The front half of a two-stick toy handset carries the board and all the controls. From the deck's surface midway between the sticks, y away from the player, the stick pivots lie at (±32.5, 0, −6.9). Each stick has a 5.2 mm neck, a 16.6 mm head that must pass through from below, and a dust dome of 16 mm radius about the pivot; the case must stop it at 25° each way. The board's top is at −13.6, with 2.4 mm holes at (±12.5, −10.2) and (±12.5, 11.5) and locating holes of 2.1 mm at (±17.5, −11.8). It carries a 3 mm lamp at (0, 1.8), a buzzer, and a 16 × 7 mm slider at y = −6.3 that moves 2 mm. Two finger buttons of 11 × 4.2 mm work through the far wall at x = ±26, z = −8.7. The back case meets this one at −11 there, with its screws at (±35.6, 20.8) and (±47.7, −37.4), where the bosses of the two meet at −17 and −31. All screws are 2.2 mm thread-forming ones. Yearly need: 100,000.

The stick stops shape the deck. Each bezel is a spherical shell about the pivot, 18 mm outside and 16.5 mm inside, which clears the dome by 0.5 mm. Its rounded square opening is 19.8 mm wide. The rim lies 15.0 mm above the pivot, so the neck touches at 15.0 × tan 25° + 2.6 / cos 25° = 9.9 mm, half the opening, and the 16.6 mm head still passes.

The case is moulded in ABS with 2 mm walls, which takes the screws' threads. The button windows and the three buzzer vents run out to the seam with edges that lean 3°, so the mould's halves form them without slides.

Two 2 mm pins reach 3.4 mm past the board's upper face. They find the board before lamp and switches meet the case, but not before the slider does. Its plate stands 0.1 mm above the deck, so it reaches the underside of its recess's floor, at −3.8, with 3.9 mm still to go, 0.5 mm before the pins enter. The board therefore goes in with the slider at its left end. Even then only 0.4 mm is free beside that floor, and the plate could catch on a square edge. So the floor's lower edge has a 0.8 mm bevel on the slider's side, which leads in a plate that is up to 1.2 mm out of place. The bevel ends at −3.0, which the plate reaches with 3.1 mm to go, when the pins are 0.3 mm into their holes. Ribs behind each button window keep the button upright. The slider's opening is 18.7 × 7.6 mm.

The model, in CadQuery:

```python
"""Upper case."""

from math import asin, cos, hypot, pi, radians, sin, sqrt, tan
import cadquery as cq

DRAFT = 1
SHUT = 3  # lean of the edges of windows and gaps, where a mould's halves shut on each other
wall = 2
stick_x = 32.5
pivot_z = -6.9
lobe_r, lobe_y = 19.2, -0.7  # the body round each stick
front_y = lobe_y - lobe_r
scallop_r, scallop_y = 22, -16.6
crest_r, crest_y, saddle_r = 20, 23.5, 14
corner_r = 8
floor_z, deck_edge = -27.6, 1.8
seam_z, seam_knee, seam_back = -15.2, -4, -11
shoulder_x, shoulder_y, shoulder_z = (14.3, 40.2), 26.8, -3.5
shoulder_edge = 0.9
shoulder_flare = (28, 16)  # of its inner and outer side
bezel_d, bezel_h, crown_r = 34.6, 3.2, 18
gate_w, gate_r = 19.8, 7
grip_root, grip_r = (37.3, -13, seam_z), (15.3, 11.5)
grip_l, grip_splay, grip_droop, grip_blend = 31.5, 23, 31, 5
grip_reach, grip_drop = grip_l * cos(radians(grip_droop)), grip_l * sin(radians(grip_droop))
LABEL = [(0, 18.3), (7, 16.7), (11.7, 12.7), (12.8, 8), (9.8, 5.1), (5, 6), (0, 6.8)]
VENTS, vent_w, vent_h = (-3.6, 0, 3.6), 2.1, 5  # for the buzzer
lamp_y, lamp_d = 1.8, 3
slider_y, slider_size, slider_throw, slider_play = -6.3, (16, 7), 2, 0.3
slider_window = (slider_size[0] + slider_throw + 0.7, slider_size[1] + 2 * slider_play)
wings_top = -wall - slider_play
button_x = 26
button_size = (11, 4.2)
button_throw = 0.25
button_free, flange_t, keeper_x, keeper_t = 0.4, 1, 5, 1.6  # free play between stem and plunger; ribs behind the flange
button_y, button_z = shoulder_y - wall - 0.25, seam_back + button_size[1] / 2 + 0.2
dome_out = 16
pcb_top, pcb_t = -13.6, 1.6
pcb_z = pcb_top - pcb_t
PCB_PILOTS, pcb_pilot_d, pcb_pilot_l = [(-17.5, -11.8), (17.5, -11.8)], 2, 3.4
PCB_SCREWS = [(x, y) for x in (-12.5, 12.5) for y in (-10.2, 11.5)]
CASE_SCREWS = [(s * x, y, z) for s in (-1, 1) for x, y, z in ((35.6, 20.8, -17), (47.7, -37.4, -31))]
pilot_d = 1.7
boss_d = 4.8


def spread(part, points):
    """A copy of the part at each point."""
    return cq.Workplane("XY").pushPoints(points).eachpoint(lambda loc: part.val().moved(loc))


def post(d, z0, z1, draft=DRAFT):
    """A round boss or pin, d across at z0, that narrows toward z1."""
    h, foot = z1 - z0, cq.Vector(0, 0, z0)
    if draft:
        return cq.Workplane(obj=cq.Solid.makeCone(d / 2, d / 2 - h * tan(radians(draft)), h, foot))
    return cq.Workplane(obj=cq.Solid.makeCylinder(d / 2, h, foot))


def pad(length, width, z0, z1, at=(0, 0), r=0, lean=DRAFT):
    """An oblong rib, pad or pocket that narrows toward z1."""
    if lean < 0:  # drawn from its wider end
        grow = abs(z1 - z0) * tan(radians(-lean))
        length, width, r = length + 2 * grow, width + 2 * grow, r + grow if r else 0
        z0, z1, lean = z1, z0, -lean
    plan = cq.Sketch().rect(length, width)
    if r:
        plan = plan.vertices().fillet(r)
    return cq.Workplane("XY", origin=(at[0], at[1], z0)).placeSketch(plan).extrude(z1 - z0, taper=lean)


def turned(*points):
    """A solid of revolution about z, through (radius, z)."""
    return cq.Workplane("XZ").polyline(points).close().revolve(360, (0, 0, 0), (0, 1, 0))


def grip_place(side):
    """Origin at the root of the left (-1) or right (1) grip, x along it in plan."""
    x, y, z = grip_root
    return cq.Location((side * x, y, z), (0, 0, 1), side * grip_splay - 90)


def grip(side, inset=0):
    """A cone between two balls."""
    r0, r1 = (r - inset for r in grip_r)
    s = (r0 - r1) / grip_l
    c = sqrt(1 - s * s)
    half = sqrt(0.5)
    place = (
        grip_place(side)
        * cq.Location((0, 0, 0), (0, 1, 0), grip_droop)
        * cq.Location((0, 0, 0), (1, 0, 0), -60)
    )
    return (
        cq.Workplane(cq.Plane(place))
        .moveTo(-r0, 0)
        .threePointArc((-r0 * half, r0 * half), (r0 * s, r0 * c))
        .lineTo(grip_l + r1 * s, r1 * c)
        .threePointArc((grip_l + r1 * half, r1 * half), (grip_l + r1, 0))
        .close()
        .revolve(360, (0, 0, 0), (1, 0, 0))
    )


def under_seam(lift=0, reach=90):
    """All that lies below the seam, which follows the widest line of body and grips."""
    (r0, r1), deep = grip_r, -reach
    lead = (r0 - r1) / grip_reach
    p = (
        cq.Workplane("YZ")
        .polyline([
            (-reach, deep),
            (reach, deep),
            (reach, seam_back + lift),
            (shoulder_y - 2 * wall, seam_back + lift),
            (seam_knee, seam_z + lift),
            (-reach, seam_z + lift),
        ])
        .close()
        .extrude(reach, both=True)
    )
    for side in (-1, 1):
        upright = cq.Plane(grip_place(side) * cq.Location((0, 0, 0), (1, 0, 0), 90))
        p = p.cut(
            cq.Workplane(upright)
            .polyline([
                (r0 * lead, lift),
                (grip_reach + r1 * lead, lift - grip_drop),
                (2 * reach, lift - grip_drop),
                (2 * reach, 1 + lift),
                (r0 * lead, 1 + lift),
            ])
            .close()
            .extrude(2 * reach, both=True)
        )
    return p


def body_plan(z, inset=0):
    """The body's outline at height z; its arcs keep their centres at any inset."""
    lobe = cq.Vector(stick_x, lobe_y)
    crest = cq.Vector(0, crest_y - crest_r)
    scallop = cq.Vector(0, scallop_y - scallop_r)
    # the saddle's arc touches crest and lobe
    dx, dy = lobe.x - crest.x, lobe.y - crest.y
    d, to_crest, to_lobe = hypot(dx, dy), crest_r + saddle_r, lobe_r + saddle_r
    a = (d**2 + to_crest**2 - to_lobe**2) / (2 * d)
    h = sqrt(to_crest**2 - a**2)
    saddle = cq.Vector((a * dx - h * dy) / d, crest.y + (a * dy + h * dx) / d)
    # the corner's arc touches front and scallop
    corner_y = front_y + corner_r
    corner = cq.Vector(sqrt((scallop_r + corner_r) ** 2 - (corner_y - scallop.y) ** 2), corner_y)

    front = front_y + inset
    lobe_end = lobe + (saddle - lobe).normalized() * (lobe_r - inset)
    crest_end = crest + (saddle - crest).normalized() * (crest_r - inset)
    scallop_end = scallop + (corner - scallop).normalized() * (scallop_r + inset)
    return (
        cq.Workplane("XY", origin=(0, 0, z))
        .moveTo(corner.x, front)
        .lineTo(stick_x, front)
        .tangentArcPoint((lobe_end.x, lobe_end.y), relative=False)
        .tangentArcPoint((crest_end.x, crest_end.y), relative=False)
        .tangentArcPoint((-crest_end.x, crest_end.y), relative=False)
        .tangentArcPoint((-lobe_end.x, lobe_end.y), relative=False)
        .tangentArcPoint((-stick_x, front), relative=False)
        .lineTo(-corner.x, front)
        .tangentArcPoint((-scallop_end.x, scallop_end.y), relative=False)
        .tangentArcPoint((scallop_end.x, scallop_end.y), relative=False)
        .tangentArcPoint((corner.x, front), relative=False)
        .close()
    )


def body(z0, z1, inset=0):
    """The body's plan drawn up from z0 to z1, its sides leaning in."""
    lean = (z1 - z0) * tan(radians(DRAFT))
    plans = [body_plan(z0, inset).val(), body_plan(z1, inset + lean).val()]
    return cq.Workplane(obj=cq.Solid.makeLoft(plans, True))


def shoulder_plan(inset=0):
    """The right shoulder."""
    (x0, x1), (a0, a1), y = shoulder_x, map(radians, shoulder_flare), shoulder_y - inset
    inner = lambda v: cq.Vector(x0 + inset / cos(a0) - (shoulder_y - v) * tan(a0), v)
    outer = lambda v: cq.Vector(x1 - inset / cos(a1) + (shoulder_y - v) * tan(a1), v)
    sides = cq.Wire.makePolygon([inner(y), inner(8), outer(8), outer(y)], close=True)
    return cq.Sketch().face(sides).vertices().fillet(3 - inset)


def trunk(start):
    """The body, blended into both grips, up to the deck."""
    core = body(2 * floor_z, -0.4 * floor_z, (2 * floor_z - start) * tan(radians(DRAFT)))
    grips = grip(-1).union(grip(1))
    skins = [cq.Compound.makeCompound(part.shells().vals()) for part in (core, grips)]

    def on_both(edge):
        middle = cq.Vertex.makeVertex(*edge.positionAt(0.5).toTuple())
        return all(skin.distance(middle) < 0.01 for skin in skins)

    return (
        core.union(grips)
        .edges()
        .filter(on_both)
        .fillet(grip_blend)
        .cut(cq.Workplane("XY").box(200, 200, 50, centered=(True, True, False)))
        .faces(">Z")
        .edges()
        .fillet(deck_edge)
    )


def case_half(inset=0):
    """The upper case's outside, uncut at the seam; with inset, the room in it."""
    start = seam_z - 0.5 - inset
    shoulder = (
        cq.Workplane("XY", origin=(0, 0, start))
        .placeSketch(shoulder_plan(inset))
        .extrude(shoulder_z - inset - start, taper=DRAFT)
    )
    if inset:
        p = body(start, -inset, inset)
    else:
        p = trunk(start)
        shoulder = shoulder.faces(">Z").edges().fillet(shoulder_edge)
    p = p.union(shoulder.mirror("YZ", union=True))
    if inset:
        for side in (-1, 1):
            p = p.union(grip(side, inset))
    return p


def lip(inset, lift, more=0):
    """The tongue on the lower case's rim, front and back; a little larger, its rebate."""
    reach = (
        cq.Workplane("XY", origin=(0, 0, floor_z))
        .polyline([
            (-21 - more, -30),
            (21 + more, -30),
            (21 + more, 0),
            (8 + more, 0),
            (8 + more, 30),
            (-8 - more, 30),
            (-8 - more, 0),
            (-21 - more, 0),
        ])
        .close()
        .extrude(-floor_z)
    )
    return body(seam_z - 1, seam_back + 2, inset).intersect(under_seam(lift)).intersect(reach)


def crown(r, foot):
    """The part above foot of a ball about the stick's pivot."""
    low = asin((foot - pivot_z) / r)
    mid = (low + pi / 2) / 2
    return (
        cq.Workplane("XZ")
        .moveTo(0, foot)
        .lineTo(r * cos(low), foot)
        .threePointArc((r * cos(mid), pivot_z + r * sin(mid)), (0, pivot_z + r))
        .close()
        .revolve(360, (0, 0, 0), (0, 1, 0))
    )


def button_window(side):
    return pad(button_size[0] + 0.2, 3 * wall, button_z + button_size[1] / 2 + 0.2, seam_back - 1, at=(side * button_x, shoulder_y), lean=-SHUT)


def make_upper_case():
    sticks, pilot = [(-stick_x, 0), (stick_x, 0)], pcb_pilot_d / 2
    keeper_y = button_y - flange_t - button_free - 2 * button_throw - keeper_t / 2
    ledge, ledge_z = slider_throw + 1.4, wings_top - slider_play

    # its bevel leads the slider's plate in, which gets here before the pins find the board
    recess_floor = (
        pad(ledge, slider_window[1] + 2, -wall / 2, ledge_z - 1.2, at=(slider_window[0] / 2 - slider_throw + ledge / 2, slider_y))
        .faces("<Z")
        .edges("<X")
        .chamfer(0.8)
    )

    bezel = post(bezel_d + 0.1, -deck_edge - 0.5, bezel_h).edges(">Z").fillet(1).union(crown(crown_r, bezel_h))

    room = case_half(wall).union(spread(crown(dome_out + 0.5, -2 * wall), sticks))
    room = room.cut(spread(post(boss_d, pcb_top, 0, -0.6), PCB_SCREWS))
    for x, y, z in CASE_SCREWS:
        room = room.cut(post(boss_d, z, 0, -0.6).translate((x, y, 0)))

    p = case_half().union(spread(bezel, sticks)).cut(under_seam())
    for x, y, z in CASE_SCREWS:
        p = p.union(post(boss_d, z, z + 8, -0.6).translate((x, y, 0)))
    p = p.union(spread(post(boss_d, pcb_top, pcb_top + 8, -0.6), PCB_SCREWS))
    p = p.cut(room).cut(lip(wall / 2 - 0.05, 1.4, 0.2))

    # these find the board before lamp and plungers meet the case
    pin = turned(
        (0, -wall / 2),
        (pilot + 0.2, -wall / 2),
        (pilot, pcb_top + 0.3),
        (pilot, pcb_z),
        (pilot / 2, pcb_top - pcb_pilot_l),
        (0, pcb_top - pcb_pilot_l),
    )
    p = p.union(spread(pin, PCB_PILOTS))

    # ribs that keep each button upright in its window
    keepers = [(s * button_x + k, keeper_y) for s in (-1, 1) for k in (-keeper_x, keeper_x)]
    p = p.union(spread(pad(keeper_t, keeper_t, shoulder_z - wall / 2, seam_back + 1), keepers))

    p = p.union(recess_floor)  # under the slider's window

    # each stick's neck stops against this opening
    p = p.cut(spread(pad(gate_w, gate_w, bezel_h, crown_r, r=gate_r, lean=0), sticks))

    # the label's recess
    label = LABEL + [(-x, y) for x, y in LABEL[-2:0:-1]]
    p = p.cut(cq.Workplane("XY").spline(label, periodic=True, makeWire=True).extrude(-0.4))

    # a shallow panel on each shoulder
    panel = (
        cq.Workplane("XY", origin=(0, 0, shoulder_z))
        .placeSketch(shoulder_plan(1.8))
        .extrude(-0.4)
        .cut(body_plan(shoulder_z - 1, -0.2).extrude(2))
    )
    p = p.cut(panel.mirror("YZ", union=True))

    for side in (-1, 1):
        p = p.cut(button_window(side))
    for x in VENTS:
        p = p.cut(pad(vent_w, 3 * wall, seam_back - 1, seam_back + vent_h, at=(x, crest_y), lean=SHUT))
    p = p.cut(pad(*slider_window, ledge_z, 1, at=(0, slider_y), r=1.2, lean=-DRAFT))
    p = p.cut(post(lamp_d + 0.2, -2 * wall, 1, 0).translate((0, lamp_y, 0)))
    p = p.cut(spread(post(pilot_d, pcb_top, -wall, 0.5), PCB_SCREWS))
    for x, y, z in CASE_SCREWS:
        p = p.cut(post(pilot_d, z, z + 11, 0.5).translate((x, y, 0)))
    return p


result = make_upper_case()
```
